This gear takes the drive from a small servo motor to the roll axis of a robot's forearm. It goes in together with the motor, through a 95 mm bore. All distances start at the motor's flange face.

- Shaft: 19 mm diameter, shoulder at 6 mm, end at 45 mm with an M6 thread; key 6 x 6 mm from 19 to 41 mm, sunk 3.5 mm.
- Mating wheel: 88 teeth, module 2, 20°, between 60 and 76 mm, centre 132 mm away.
- A second wheel with the same teeth turns by itself on the mating wheel's axis, between 36 and 52 mm. It is in place before the motor goes in.
- A 56 mm hole surrounds the shaft for the first 20 mm.
- The housing's end wall is at 81 mm.
- 4.8 N m, 14 N m at peak, reversing, 3,000 rpm, greased.
- Yearly need: 200.

The wheel starts 15 mm beyond the shaft's end, so the gear needs a long hub that carries its teeth out there. The centre distance gives 132 − 88 = 44 teeth, 92 mm over the tips, which passes the 95 mm bore.

The teeth are 18 mm wide and cover the 16 mm wheel by 1 mm at each side. The hub is 42 mm across, clears the 56 mm hole and runs back to the shaft's shoulder; the gear is 71 mm long in all. On the way in, the teeth slide through those of the second wheel, which is turned by hand to let them pass. In place they stand 7 mm clear of it, and the hub clears its tips by 132 − 90 − 21 = 21 mm. Only 4 mm remain to the end wall, so the M6 end screw and its washer sit in a recess 36 mm wide and 14 deep.

At 3,000 rpm the teeth run at 14 m/s. I use 16MnCr5, hobbed, case-hardened and ground. The 19.02 mm bore slides on the shaft, with a broached keyway.

The model, in build123d:

```python
"""Pinion 4. z = 0 is its toothed end, 77 mm from the motor's flange face, and z runs toward the motor."""

import math
from collections import namedtuple
from build123d import *

def corners(wide, high, at=(0, 0)):
    return tuple((at[0] + i * wide / 2, at[1] + j * high / 2) for i, j in ((1, 1), (-1, 1), (-1, -1), (1, -1)))


Bearing = namedtuple("Bearing", "bore d wide")
Gear = namedtuple("Gear", "module teeth wide")
Key = namedtuple("Key", "wide high long sunk")
Motor = namedtuple("Motor", "square across flange flange_t long brake cap pilot pcd screw shaft shaft_long key end_thread")
BACKLASH = 0.12
SEAT = 0.01
SHRINK = {12: 0.015, 30: 0.025, 52: 0.03}  # how much under size the bores of the shrunk-on gears are; pinion 4 isn't one of them, and slides on its shaft
KEY_4 = Key(4, 4, 10, 2.5)
KEY_5 = Key(5, 5, 12, 3)
KEY_6 = Key(6, 6, 22, 3.5)
KEY_10 = Key(10, 8, 56, 5)
B6801, B7002, B6806, B6006, B6007, B6009, B6816 = (Bearing(*b) for b in ((12, 21, 5), (15, 32, 9), (30, 42, 7), (30, 55, 13), (35, 62, 14), (45, 75, 16), (80, 100, 10)))
WASHERS = {4: Bearing(4.3, 16, 1.5), 6: Bearing(6.4, 34, 3), 8: Bearing(8.4, 45, 4), 10: Bearing(10.5, 20, 2)}
WASHER_ROOM = 2
LARGE = Motor(200, 226, 206, 18, 334, 52, 36, 180, 215, 12, 35, 79, KEY_10, 8)
SMALL = Motor(100, 112, 100, 12, 280, 60, 42, 95, 115, 8, 19, 45, KEY_6, 6)
MOTOR_SHOULDER = 6
PINION_1 = Gear(2.5, 26, 28)
BARREL_BACK = 222
SIDE_BOX = (80, 157)
PLATE_T = 15
WHEEL, PINION, WHEEL_4_AT, WHEEL_5_AT = Gear(2, 88, 16), Gear(2, 44, 18), 96, 120
PINION_RECESS = 14
BACK_BEARING_AT = 149
CHEEK_FLOOR = 84
CROSS_GEAR = Gear(2, 50, 12)
CROSS_GEAR_AT = 94
CROSS_RECESS = 101.5
CARTRIDGE_FLANGE = (68, 5)


def spot(axis, at, level):
    """A point from its level along an axis and its two other coordinates."""
    u, v = at
    return Vector({"X": (level, u, v), "Y": (u, level, v), "Z": (u, v, level)}[axis[-1]])


def sense(up):
    return -1 if up[0] == "-" else 1


def facing(up, level=0, at=(0, 0), turn=0):
    """A place whose z points along "+X", "-Y" and so on."""
    across = (0, 1, 0) if up[-1] == "X" else (1, 0, 0)
    return Plane(spot(up, at, level), across, spot(up, (0, 0), sense(up))).location * Rot(0, 0, turn)


def outline(points, radius=0):
    """A flat face through points in space; one corner radius, or one for each point."""
    face = Face(Wire.make_polygon(points))
    for point, r in zip(points, radius if isinstance(radius, tuple) else [radius] * len(points)):
        if r:
            face = face.fillet_2d(r, [face.vertices().sort_by_distance(point)[0]])
    return face


def prism(axis, points, start, end, radius=0, draft=0):
    """An outline drawn along an axis, narrowing by the draft."""
    face, way = outline([spot(axis, p, start) for p in points], radius), spot(axis, (0, 0), end - start)
    if face.normal_at().dot(way) < 0:
        face = outline([spot(axis, p, start) for p in points[::-1]], radius[::-1] if isinstance(radius, tuple) else radius)
    if not draft:
        return Solid.extrude(face, way)
    flat = Plane(face.center(), z_dir=way)
    return flat.location * Solid.extrude_taper(flat.to_local_coords(face), (0, 0, way.length), draft)


def revolved(axis, points, at=(0, 0)):
    """A closed outline of (radius, level) turned about an axis."""
    return facing(axis, 0, at) * Solid.revolve(outline([(r, 0, z) for r, z in points]), 360, Axis.Z)


def steps(start, *rows, edge=0.5, bore=False):
    """(radius, level) along a stepped shaft or bore, from rows of (diameter, end), with a lead-in on every proud corner."""
    way, points = -1 if bore else 1, []
    for k, (d, end) in enumerate(rows):
        rises = [way * (d - rows[j][0]) / 2 if 0 <= j < len(rows) else 2 * edge for j in (k - 1, k + 1)]
        first, last = (edge if rise > 1.2 * edge else 0 for rise in rises)
        points += [(d / 2 - way * first, start), (d / 2, start + first), (d / 2, end - last), (d / 2 - way * last, end)]
        start = end
    return list(dict.fromkeys(points))


def bores(start, *rows, edge=0.5):
    return steps(start, *rows, edge=edge, bore=True)


Profile = namedtuple("Profile", "outside inside", defaults=[()])


def turned(profile):
    inside = profile.inside or [(0, profile.outside[0][1]), (0, profile.outside[-1][1])]
    return revolved("Z", [*profile.outside, *inside[::-1]])


def keyway_top(key, d):
    return d / 2 - key.sunk + key.high + 0.3


def keyway(key, d, start, end):
    top = keyway_top(key, d)
    return prism("Z", corners(top, key.wide, (top / 2, 0)), start, end)


def tip_d(gear):
    return gear.module * (gear.teeth + 2)


def tooth_angle(module, teeth, radius, backlash=BACKLASH):
    """Half the angle that a 20 degree involute tooth fills at a radius."""
    pitch_r, pressure = module * teeth / 2, math.radians(20)
    roll = math.acos(min(1, pitch_r * math.cos(pressure) / radius))
    return (math.pi * module / 2 - backlash) / (2 * pitch_r) + math.tan(pressure) - pressure - math.tan(roll) + roll


def spur_teeth(gear, start, backlash=BACKLASH, heights=(-1.25, 0, 1)):
    pitch_r, step = gear.module * gear.teeth / 2, 2 * math.pi / gear.teeth
    radii = [pitch_r + gear.module * k for k in heights]

    def flank(k, side):
        turns = [k * step + side * tooth_angle(gear.module, gear.teeth, r, backlash) for r in radii]
        return [Vector(r * math.cos(t), r * math.sin(t), start) for r, t in zip(radii, turns)]

    edges = []
    for k in range(gear.teeth):
        rise, fall = flank(k, -1), flank(k, 1)[::-1]
        edges += [Edge.make_three_point_arc(*rise), Edge.make_line(rise[-1], fall[0]), Edge.make_three_point_arc(*fall), Edge.make_line(fall[-1], flank(k + 1, -1)[0])]
    return Solid.extrude(Face(Wire(edges)), (0, 0, gear.wide))


def toothed(gear, profile):
    """Adds a turned blank whose first step is hobbed to the part being built."""
    root = gear.module * (gear.teeth / 2 - 1.25) - 0.5
    add(spur_teeth(gear, profile.outside[0][1]))
    add(turned(Profile(list(dict.fromkeys((min(r, root), z) for r, z in profile.outside)))))
    add(turned(Profile(profile.inside)), mode=Mode.SUBTRACT)


Spur = namedtuple("Spur", "gear profile key bore keyed")


def washer_room(size, floor):
    return [(WASHERS[size].d + WASHER_ROOM, floor)]


def spur(gear, hub, bore, key, recess=()):
    """A keyed spur gear with its teeth from z = 0; hub and recess: rows of (diameter, end)."""
    rows = [(tip_d(gear), gear.wide), *hub]
    return Spur(gear, Profile(steps(0, *rows, edge=0.3), bores(0, *recess, (bore, rows[-1][1]))), key, bore, (0, rows[-1][1]))


SMALL_BORE, LARGE_BORE, WHEEL_BORE = (d - under for d, under in SHRINK.items())
CROSS_GEAR_END = CROSS_GEAR_AT + CROSS_GEAR.wide
PINION_4_AT, PINION_5_AT = WHEEL_4_AT - 1, WHEEL_5_AT - 1
MOTOR_4_FACE, MOTOR_5_FACE, CARRIER_NOSE = SIDE_BOX[1] + PLATE_T, BARREL_BACK + PLATE_T, 147
PINION_5_LONG = MOTOR_5_FACE - MOTOR_SHOULDER - PINION_5_AT
SPURS = {"pinion 1": spur(PINION_1, [(52, LARGE.shaft_long - MOTOR_SHOULDER + 1)], LARGE.shaft + 0.02, KEY_10),
         "pinion 4": spur(PINION, [(42, MOTOR_4_FACE - MOTOR_SHOULDER - PINION_4_AT)], SMALL.shaft + 0.02, KEY_6, washer_room(6, PINION_RECESS)),
         "pinion 5": spur(PINION, [(42, CARRIER_NOSE - PINION_5_AT), (B6007.bore + SEAT, CARRIER_NOSE - PINION_5_AT + B6007.wide + 1), (33, PINION_5_LONG)],
                          SMALL.shaft + 0.02, KEY_6, washer_room(6, PINION_RECESS)),
         "wheel 4": spur(WHEEL, [], WHEEL_BORE, KEY_5),
         "wheel 5": spur(WHEEL, [(42, BACK_BEARING_AT - WHEEL_5_AT)], LARGE_BORE, KEY_5),
         "cross gear": spur(CROSS_GEAR, [(22, CROSS_GEAR_END - CHEEK_FLOOR - CARTRIDGE_FLANGE[1])], SMALL_BORE, KEY_4, washer_room(4, CROSS_GEAR_END - CROSS_RECESS))}
name = "pinion 4"

sizes = SPURS[name]
with BuildPart() as gear:
    toothed(sizes.gear, sizes.profile)
    add(keyway(sizes.key, sizes.bore, *sizes.keyed), mode=Mode.SUBTRACT)

result = gear.part
```
